Above a drone's pod stands a fixed vertical surface with a flap behind it, which pushes the aircraft sideways. This is the port cover of its foam core. The surface is 407 mm high with a constant chord of 295 mm, 12% thick, swept back 20°.

Measured up and aft from the root's leading edge, the aircraft's outside rises under it: the pod and wing from 3 below at the front to 11 up at 146 aft, then a rounded engine cowl through 60 up, 167 aft and 87 up, 190 aft to 128 up, 280 aft. The flap's hinge line starts from 212 aft at root level and follows the sweep; the flap's round nose has a radius of 11 mm. Speeds reach 150 km/h, outdoors. The yearly number is three.

What makes this cover awkward is its foot, which has to sit on pod, wing and cowl in one line. Forming that edge to size would need a plug with a stepped end. I form the whole height instead, as a plain swept section in 1.2 mm ABS, and let the router cut the foot afterwards.

The cut runs almost straight to 146 mm aft, then climbs in a smooth curve over the cowl. It follows the aircraft's outside only roughly: the foot stands 2 to 6 mm clear of pod and wing and 5 to 10 mm off the cowl, and left open, that gap would let air leak under the surface. I close it with a strip of soft closed-cell foam rubber, 15 mm thick, glued along the foot of the finished surface, across both covers and the foam between them. The strip is trimmed to stand 2 mm higher than the gap, so 4 to 12 mm, and is squeezed tight when the surface is fitted.

The rear edge is trimmed parallel to the flap's hinge line, 7 mm ahead of it. It then overlaps the front 4 mm of the flap's nose and keeps the gap narrow as the flap swings.

At the leading edge the cover stops at the middle plane and is glued edge to edge with its opposite. The foam behind it carries the air load, so it needs no ribs.

The part in build123d (millimetres):

```python
"""Port upper vane skin. From the root's leading edge, x runs up, y aft and z to starboard."""

import math
from bisect import bisect
from collections import namedtuple
from build123d import *

BOND = 0.15  # glue line
SEAM = 0.09  # half the glue line where trimmed skins butt
TRIM_R = 5  # inside corners of trimmed skins
CORE_R = 10.5  # inside corners of routed foam
COWL_NOSE = (995, 839)
COWL_TILT = 6
COWL = tuple((y, -w, y, w, h, 0.5, n, n) for y, w, h, n in (
    (0, 8, 8, 2), (3, 24, 26, 2.1), (12, 45, 52, 2.3), (32, 68, 82, 2.6), (70, 86, 111, 3), (125, 98, 135, 3.2), (200, 105, 154, 3.3), (240, 106, 160, 3.3)))
Panel = namedtuple("Panel", "stations camber")
SKIN = 1.2
EDGE = 1  # half the thickness of a trailing edge
CENTRE = 144
TIP_X = 1765
RIB = 12
WING_Y, WING_Z, INCIDENCE = 868, 795, 2
WING = Panel(((CENTRE, 0, 572, 0.15), (TIP_X, 100, 396, 0.15)), 0.02)  # NACA 2415
CENTRE_WING = Panel(((-CENTRE, *WING.stations[0][1:]), WING.stations[0]), WING.camber)
TAIL_Y = 2478
TAIL_Z = 738
TAIL_HALF = 585
TAIL_INCIDENCE = -3  # about the elevator's hinge; it trims the full payload in the nose and the high thrust line
TAIL = Panel(((-TAIL_HALF, 92, 245, 0.12), (0, 0, 370, 0.12), (TAIL_HALF, 92, 245, 0.12)), 0)
FIN_Y = 2245
FIN_Z = 530
FIN_HEIGHT = 470
FIN = Panel(((0, 0, 660, 0.075), (FIN_HEIGHT, 428, 265, 0.1)), 0)
UPPER_Y, UPPER_Z, UPPER_HEIGHT, UPPER_SWEEP, UPPER_CHORD = 845, 830, 407, 20, 295
UPPER = Panel(((0, 0, UPPER_CHORD, 0.12), (UPPER_HEIGHT, UPPER_HEIGHT * math.tan(math.radians(UPPER_SWEEP)), UPPER_CHORD, 0.12)), 0)
UPPER_FOOT = ((1.5, -10), (6, 70), (14, 146), (62, 157), (94, 184), (118, 226), (131, 280))  # its root follows pod, wing and cowl; a glued strip of foam rubber closes the 2 to 10 between
LOWER_Y, LOWER_Z, LOWER_HEIGHT, LOWER_CHORD = 903, 304, 298, 276  # it breaks away at touchdown, and a new one is fitted for the next flight
FLAP_GAP, DOG_T = 6, 8
LOWER = Panel(((0, 0, LOWER_CHORD, 0.12), (LOWER_HEIGHT, 0, LOWER_CHORD, 0.12)), 0)
FIN_EYE = (58, 160)  # a tube through the fin, for a tie-down rope
Control = namedtuple("Control", "panel root tip hinges slots")
END_GAP = 2
AILERON = Control(WING, (1102, 447), (TIP_X - END_GAP, 416), (45, 345, 620), (163, 228))
ELEVATOR = Control(TAIL, (38, 272), (TAIL_HALF - END_GAP, 272), (105, 310, 510), (74,))
RUDDER = Control(FIN, (END_GAP, 507), (FIN_HEIGHT - END_GAP, 605), (35, 260, 430), (85,))
UPPER_FLAP = Control(UPPER, *((x, 212 + x * math.tan(math.radians(UPPER_SWEEP))) for x in (142, UPPER_HEIGHT - END_GAP)), (75, 235), ())  # hinged flaps
LOWER_FLAP = Control(LOWER, (FLAP_GAP + DOG_T, 199), (LOWER_HEIGHT - END_GAP, 199), (40, 245), ())
SHROUD = 7
SERVO_T = 26
LINK = 135
COVER = 110
COVER_MID = (-31, -17)
COVER_T = 2
SERVO_FRAME = 9
FLAP_SERVO_X = {UPPER_FLAP: -52, LOWER_FLAP: -92}
SPAR_Y = 1065
SPAR_Z = 797
JOINER = (40, 55, 3, 4)
WING_SCREW_X = 520
TAIL_SPAR_Z = 734
UPPER_SPAR_AT = 106
POST_Y = 2700
POST_HOLE = 22.2
RISER_Y = 2580
RISER_D = 14
DECK_DRAIN = (120, 1202, 12)
MAIN_FRAME = (SPAR_Y - JOINER[0] / 2, 12)
REAR_FRAME = (1180, 12)
MAIN_HEAD = (98, 826)
REAR_HEAD = (38, 900)
CONDUIT = (20, 1.5)


def eased(rows, first, last, between=4):
    """Rows on curves that pass through the given ones and never overshoot them."""
    steps = [math.hypot((b[0] - a[0] + b[2] - a[2]) / 2, max(abs(b[k] - a[k]) for k in (1, 3, 4))) for a, b in zip(rows, rows[1:])]
    rates = [[(v - u) / h for u, v in zip(a, b)] for a, b, h in zip(rows, rows[1:], steps)]
    slopes = [rates[0], *([2 * p * q / (p + q) if p * q > 0 else 0 for p, q in zip(a, b)] for a, b in zip(rates, rates[1:])), rates[-1]]
    out = []
    for k in range(first, last):
        for t in (i / between for i in range(between)):
            out.append([(1 + 2 * t) * (1 - t) ** 2 * a + t * (1 - t) ** 2 * steps[k] * p + t * t * (3 - 2 * t) * b + t * t * (t - 1) * steps[k] * q
                        for a, b, p, q in zip(rows[k], rows[k + 1], slopes[k], slopes[k + 1])])
    return [*out, list(rows[last])]


def station(panel, x):
    """Leading edge, chord, thickness and the leading edge's sweep at x along the span."""
    k = min(max(bisect([s[0] for s in panel.stations], x), 1), len(panel.stations) - 1)
    (x0, e0, c0, t0), (x1, e1, c1, t1) = panel.stations[k - 1:k + 1]
    f = (x - x0) / (x1 - x0)
    return e0 + (e1 - e0) * f, c0 + (c1 - c0) * f, c0 * t0 + (c1 * t1 - c0 * t0) * f, (e1 - e0) / (x1 - x0)


def half_thickness(u):
    """NACA four-digit thickness, at the square root u of the share of the chord."""
    return 5 * (0.2969 * u - 0.126 * u ** 2 - 0.3516 * u ** 4 + 0.2843 * u ** 6 - 0.1036 * u ** 8)


def foil(panel, x, u, inset=0.0):
    """A point of the section at x: u runs from -1 at the lower trailing edge over 0 at the nose to 1 at the upper one."""
    edge, chord, thick, sweep = station(panel, x)

    def outer(u):
        s = u * u
        camber = panel.camber * (s * (0.8 - s) / 0.16 if s < 0.4 else (1 - s) * (0.2 + s) / 0.36)
        return edge + s * chord, camber * chord + (thick * half_thickness(abs(u)) + EDGE * s) * math.copysign(1, u)

    (y, z), (ya, za), (yb, zb) = outer(u), outer(u - 1e-5), outer(u + 1e-5)
    step = math.hypot(yb - ya, zb - za)
    ny, nz = (za - zb) / step, (yb - ya) / step
    depth = inset * math.hypot(1, ny * sweep)
    return Vector(x, y - depth * ny, z - depth * nz)


def surface_z(panel, x, y, side):
    edge, chord, *_ = station(panel, x)
    return foil(panel, x, side * math.sqrt((y - edge) / chord)).Z


def foil_curve(panel, x, start, end, inset=0.0, count=28):
    return Edge.make_spline([foil(panel, x, start + (end - start) * k / count, inset) for k in range(count + 1)], parameters=list(range(count + 1)))


def on_chord(panel, x, inset, outside, inside, level=0.0):
    """The u between the two given at which the inset section crosses a level."""
    for _ in range(40):
        mid = (outside + inside) / 2
        outside, inside = (outside, mid) if (foil(panel, x, mid, inset).Z - level) * inside > 0 else (mid, inside)
    return inside


def skin_blank(panel, side, outer=0.0, inner=SKIN):
    """One side's skin, from the chord plane at the nose back to that plane at the trailing edge."""
    places, rings = [s[0] for s in panel.stations], []
    for x in (places[0] + SEAM, *places[1:-1], places[-1] - SEAM):
        out, inn = (foil_curve(panel, x, *(on_chord(panel, x, d, end * side, 0.5 * side, side * SEAM) for end in (-0.1, 1.1)), d) for d in (outer, inner))
        rings.append(Wire([out, Edge.make_line(out @ 1, inn @ 1), inn, Edge.make_line(inn @ 0, out @ 0)]))
    return Solid.make_loft(rings, True)


def starboard(panel):
    return Panel(tuple((-x, *rest) for x, *rest in panel.stations[::-1]), panel.camber)


def rake(control):
    return math.atan2(control.tip[1] - control.root[1], control.tip[0] - control.root[0])


def hinge_y(control, x):
    return control.root[1] + (abs(x) - control.root[0]) * math.tan(rake(control))


def control_chord(control, end):
    edge, chord, *_ = station(control.panel, end[0])
    return edge + chord - end[1]


AT_LEVEL_WING = Pos(0, WING_Y, WING_Z)
PITCHED = Rot(-INCIDENCE, 0, 0)
AT_WING = AT_LEVEL_WING * PITCHED
AT_LEVEL_TAIL = Pos(0, TAIL_Y, TAIL_Z)
TRIMMED = Pos(0, ELEVATOR.root[1], 0) * Rot(-TAIL_INCIDENCE, 0, 0) * Pos(0, -ELEVATOR.root[1], 0)
AT_TAIL = AT_LEVEL_TAIL * TRIMMED
AT_FIN = Location(Plane((0, FIN_Y, FIN_Z), x_dir=(0, 0, 1), z_dir=(-1, 0, 0)))
AT_UPPER = Location(Plane((0, UPPER_Y, UPPER_Z), x_dir=(0, 0, 1), z_dir=(-1, 0, 0)))
AT_LOWER = Location(Plane((0, LOWER_Y, LOWER_Z), x_dir=(0, 0, -1), z_dir=(1, 0, 0)))
AT_COWL = Pos(0, *COWL_NOSE) * Rot(-COWL_TILT, 0, 0) * Rot(0, -90, 0)
SIDES = (1, -1)


def point(place, *xyz):
    return (place * Pos(*xyz)).position


def direction(place, *xyz):
    return point(place, *xyz) - place.position


def hinge_place(at, control, side=1, level=False):
    """x along the hinge line from the control's root, y to its trailing edge, or level for the parts that stand still."""
    ends = [(side * x, y, (surface_z(control.panel, x, y, 1) + surface_z(control.panel, x, y, -1)) / 2) for x, y in (control.root, control.tip)]
    root, tip = (point(at, *end) for end in ends)
    along = (tip - root).normalized()
    aft = Vector(0, 1, 0) if level else point(at, ends[0][0], ends[0][1] + control_chord(control, control.root), 0) - root
    return Location(Plane(root, x_dir=along, z_dir=along.cross(aft)))


Hinged = namedtuple("Hinged", "control at side face")  # face: the side of the control that its horn is on
HINGED = {
    "port aileron": Hinged(AILERON, AT_WING, 1, -1), "starboard aileron": Hinged(AILERON, AT_WING, -1, 1),
    "elevator": Hinged(ELEVATOR, AT_TAIL, 1, -1), "rudder": Hinged(RUDDER, AT_FIN, 1, -1), "starboard elevator": Hinged(ELEVATOR, AT_TAIL, -1, 1),
    "upper flap": Hinged(UPPER_FLAP, AT_UPPER, 1, 1), "lower flap": Hinged(LOWER_FLAP, AT_LOWER, 1, -1),
}
MOVING = {name: hinge_place(h.at, h.control, h.side) for name, h in HINGED.items()}
LINKED, DIRECT = ("port aileron", "starboard aileron", "elevator", "rudder"), ("upper flap", "lower flap")


def servo_place(name):
    """The servo lies one link ahead of the horn, tilted so that its cover is flush with the skin."""
    (control, at, side, face), hinge = HINGED[name], MOVING[name]
    edges = []
    for y in (COVER_MID[1] - COVER / 2 + 12 - LINK, COVER_MID[1] + COVER / 2 - 12 - LINK):
        spot = (at.inverse() * hinge * Pos(control.slots[0] + COVER_MID[0], y, 0)).position
        edges.append((hinge.inverse() * at * Pos(spot.X, spot.Y, surface_z(control.panel, abs(spot.X), spot.Y, -1))).position)
    tilt = math.atan2(edges[1].Z - edges[0].Z, edges[1].Y - edges[0].Y)
    rise = edges[0].Z + (-LINK - edges[0].Y) * math.tan(tilt) - face * (SERVO_T / 2 + COVER_T)
    return hinge * Pos(control.slots[0], -math.sqrt(LINK ** 2 - rise ** 2), rise) * Rot(math.degrees(tilt), 0, 0)


SERVO_AT = {name: servo_place(name) for name in LINKED} | {name: MOVING[name] * Pos(FLAP_SERVO_X[HINGED[name].control], 0, 0) for name in DIRECT}
SERVO_AT |= {name: SERVO_AT[name] * Rot(180, 0, 0) for name in DIRECT}  # their cases point aft


def bay(name, at):
    """Where a servo's cover lies in the plan of a piece that is placed at `at`."""
    place = at.inverse() * SERVO_AT[name] * Pos(*COVER_MID, HINGED[name].face * (SERVO_T - SERVO_FRAME) / 2)
    along = direction(place, 1, 0, 0)
    return Location((place.position.X, place.position.Y, 0), math.degrees(math.atan2(along.Y, along.X)))


def behind(control, ahead, start, end, side=1, radius=0):
    """All that lies aft of a line `ahead` of the hinge line, between two places along the span."""
    line = [(side * x, hinge_y(control, x) - ahead / math.cos(rake(control))) for x in (start, end)]
    with BuildSketch() as area:
        Polygon(*[*line, (side * end, 900), (side * start, 900)][::side], align=None)
        if radius:
            fillet(area.vertices().sort_by_distance((*line[0], 0))[0], radius)
    return area.sketch


def whole_span(control, ahead):
    """The same, from end to end of the panel."""
    start, end = control.panel.stations[0][0] - 30, control.panel.stations[-1][0] + 30
    slope = math.tan(rake(control))
    with BuildSketch() as area:
        Polygon(*[(x, control.root[1] + (x - control.root[0]) * slope - ahead / math.cos(rake(control))) for x in (start, end)], (end, 900), (start, 900), align=None)
    return area.sketch


def wing_skin_cutouts(side, face):
    name, (root, tip) = LINKED[side < 0], [(x, sum(station(WING, x)[:2])) for x in (CENTRE - 30, TIP_X)]
    aileron = behind(AILERON, SHROUD, AILERON.root[0] - END_GAP, TIP_X + 30, side, TRIM_R)
    with BuildSketch() as cutouts:
        Polygon(*[(side * x, y) for x, y in (root, tip, (tip[0], 900), (root[0], 900))][::side], align=None)
        add(aileron)
        if face < 0:
            with Locations(bay(name, AT_WING)):
                RectangleRounded(COVER + 3, COVER + 3, CORE_R + 1.5)
            with Locations((side * WING_SCREW_X, point(AT_WING.inverse(), 0, SPAR_Y, SPAR_Z - 38).Y)):
                Circle(6)
    return cutouts.sketch


def centre_skin_cutouts(face):
    """Above: the well for cowl and engine, and the upper spar's hole. Below: the way into the pod, and a drain each side behind the firewall."""
    rim = [point(AT_WING.inverse() * AT_COWL, 0, row[0] - 2 * (row[0] < 100), row[3] + 2.5) for row in eased(COWL, 1, 6, 2)]
    chord = WING.stations[0][2]
    with BuildSketch() as cutouts:
        with Locations((0, chord + 50)):
            Rectangle(400, 100)
        if face > 0:
            with BuildLine():
                front = Spline(*[(p.X, p.Y) for p in rim[::-1]], *[(-p.X, p.Y) for p in rim])
                Polyline(front @ 1, (CENTRE - RIB - 0.5, (front @ 1).Y + 40), (CENTRE - RIB - 0.5, chord + 50), (RIB + 0.5 - CENTRE, chord + 50), (RIB + 0.5 - CENTRE, (front @ 0).Y + 40), front @ 0)
            make_face()
            with Locations((0, point(AT_WING.inverse() * UPPER_SPAR_PLACE, 8, 0, 0).Y)):
                RectangleRounded(26, 32, TRIM_R)
        else:
            ys = (MAIN_FRAME[0] - MAIN_FRAME[1] - 8 - WING_Y, MAIN_FRAME[0] + 20 - WING_Y, REAR_FRAME[0] + 8 - WING_Y)
            Polygon(*[(x, y) for x, y in zip((MAIN_HEAD[0] + 5, MAIN_HEAD[0] + 5, REAR_HEAD[0] + 8), ys)], *[(-x, y) for x, y in zip((REAR_HEAD[0] + 8, MAIN_HEAD[0] + 5, MAIN_HEAD[0] + 5), ys[::-1])], align=None)
            fillet(cutouts.vertices().filter_by(lambda v: v.Y < chord - 1), TRIM_R)
            with Locations(*[(side * DECK_DRAIN[0], DECK_DRAIN[1] - WING_Y) for side in SIDES]):
                Circle(DECK_DRAIN[2] / 2)
    return cutouts.sketch


def tail_skin_cutouts(face):
    rear = whole_span(ELEVATOR, SHROUD)
    with BuildSketch() as cutouts:
        add(rear)
        with Locations((0, point(AT_TAIL.inverse(), 0, POST_Y, TAIL_SPAR_Z + 16 * face).Y)):
            Circle(POST_HOLE / 2 + 0.5)
        if face < 0:
            with Locations(bay("elevator", AT_TAIL)):
                RectangleRounded(COVER + 3, COVER + 3, CORE_R + 1.5)
            with Locations((0, point(AT_TAIL.inverse(), 0, RISER_Y, TAIL_Z - 30).Y)):
                Circle(RISER_D / 2)
    return cutouts.sketch


def tailplane_slot(clearance):
    """The tailplane's section in the plan of the fin, open to the rear."""
    end = math.sqrt((ELEVATOR.root[1] - SHROUD) / TAIL.stations[1][2])
    points = [point(AT_FIN.inverse() * AT_TAIL, *foil(TAIL, 0, end * (k / 20 - 1), -clearance)) for k in range(41)]
    with BuildSketch() as slot:
        with BuildLine():
            nose = Spline(*[(p.X, p.Y) for p in points])
            Polyline(nose @ 1, ((nose @ 1).X, 800), ((nose @ 0).X, 800), nose @ 0)
        make_face()
    return slot.sketch


def fin_skin_cutouts(face):
    rear, slot = whole_span(RUDDER, SHROUD), tailplane_slot(0.4)
    with BuildSketch() as cutouts:
        add([rear, slot])
        with Locations(FIN_EYE):
            Circle(CONDUIT[0] / 2 + BOND)
        if face < 0:
            with Locations(bay("rudder", AT_FIN)):
                RectangleRounded(COVER + 3, COVER + 3, CORE_R + 1.5)
    return cutouts.sketch


def upper_cutouts(ahead):
    rear = whole_span(UPPER_FLAP, ahead)
    with BuildSketch() as cutouts:
        add(rear)
        with BuildLine():
            Polyline(*UPPER_FOOT[:3])
            Spline(*UPPER_FOOT[2:])
            Polyline(UPPER_FOOT[-1], (-40, UPPER_FOOT[-1][1]), (-40, UPPER_FOOT[0][1]), UPPER_FOOT[0])
        make_face()
    return cutouts.sketch


Skin = namedtuple("Skin", "panel face cutouts")
SKINS = {
    "port upper wing skin": Skin(WING, 1, lambda: wing_skin_cutouts(1, 1)), "port lower wing skin": Skin(WING, -1, lambda: wing_skin_cutouts(1, -1)),
    "starboard upper wing skin": Skin(starboard(WING), 1, lambda: wing_skin_cutouts(-1, 1)), "starboard lower wing skin": Skin(starboard(WING), -1, lambda: wing_skin_cutouts(-1, -1)),
    "upper centre skin": Skin(CENTRE_WING, 1, lambda: centre_skin_cutouts(1)), "lower centre skin": Skin(CENTRE_WING, -1, lambda: centre_skin_cutouts(-1)),
    "upper tailplane skin": Skin(TAIL, 1, lambda: tail_skin_cutouts(1)), "lower tailplane skin": Skin(TAIL, -1, lambda: tail_skin_cutouts(-1)),
    "starboard fin skin": Skin(FIN, 1, lambda: fin_skin_cutouts(1)), "port fin skin": Skin(FIN, -1, lambda: fin_skin_cutouts(-1)),
    "starboard upper vane skin": Skin(UPPER, 1, lambda: upper_cutouts(SHROUD)), "port upper vane skin": Skin(UPPER, -1, lambda: upper_cutouts(SHROUD)),
    "lower vane skin": Skin(LOWER, 1, lambda: whole_span(LOWER_FLAP, SHROUD)),
}
UPPER_SPAR_PLACE = AT_UPPER * Pos(0, UPPER_SPAR_AT, 0) * Rot(0, 0, UPPER_SWEEP)  # x along the spar
name = "port upper vane skin"

panel, face, cutouts = SKINS[name]
blank, scrap = skin_blank(panel, face), cutouts()
with BuildPart() as skin:
    add(blank)
    extrude(scrap, 100, both=True, mode=Mode.SUBTRACT)

result = skin.part
```
